The squeegee of a floor robot is wider than its body and passes under the overhanging bottom edges of shop shelves. A small wheel at each end of it should meet such an edge first and roll along it.

- A fixed steel pin stands upright on the squeegee's flat top: a 6 mm shoulder, 8 mm long, under a 9.6 mm head. The pin's axis is the datum.
- The squeegee reaches up to 17 mm outward of the pin, and the robot's side stands 13.6 mm inward of it.
- Glancing contact presses with up to 50 N, for seconds at a time, at up to 1 m/s.
- Dirty water and detergent; nobody will grease it.
- It mustn't mark painted shelves.
- Two per robot, 4,000 a year.

Acetal runs dry on a steel pin, shrugs off detergent and is kind to paint, so the wheel needs no bush. The hub uses the pin's length: 7.6 mm, with 0.2 mm of play at each end. The bore tapers both ways from its middle, so the pin lies along half of it at most: at 50 N it sees at least 50/(6 × 3.8) = 2.2 MPa, and more at the narrowest place until that has worn in. That still suits short contacts.

The outside is 21 mm across. That leaves about 3 mm to the robot's side, and keeps the wheel over the squeegee.

A solid disc of this size would sink and go out of round as it cools. I core it from one side, so that hub, web and rim are all about 2.5 mm thick. The web lies at the closed end, where the rim's edge is rounded by 1.5 mm so that it doesn't catch on a shelf.

The bore is narrowest at its middle, 6.2 mm, and opens slightly both ways, because the core pins draw from both sides. The piece comes finished from the mould.

The part in FreeCAD (millimetres):

```python
"""Guard roller."""

import FreeCAD as App
import Part
from FreeCAD import Vector

r = 10.5
width = 7.6

deep, low, top = width - 2.5, 0.2, width + 0.2
corners = [(3.1, (low + top) / 2), (3.18, low), (5.6, low), (5.9, low + deep), (r - 2.8, low + deep), (r - 2.4, low), (r, low), (r - 0.2, top), (3.18, top)]
points = [Vector(x, 0, z) for x, z in corners]
profile = Part.Face(Part.makePolygon(points + points[:1]))
wheel = profile.revolve(Vector(0, 0, 0), Vector(0, 0, 1), 360)

# the outer top edge is rounded
rim = [e for e in wheel.Edges
       if isinstance(e.Curve, Part.Circle)
       and abs(e.Curve.Radius - (r - 0.2)) < 1e-4
       and abs(e.Curve.Center.z - top) < 1e-4]
wheel = wheel.makeFillet(1.5, rim)

result = wheel
Part.show(result)
```
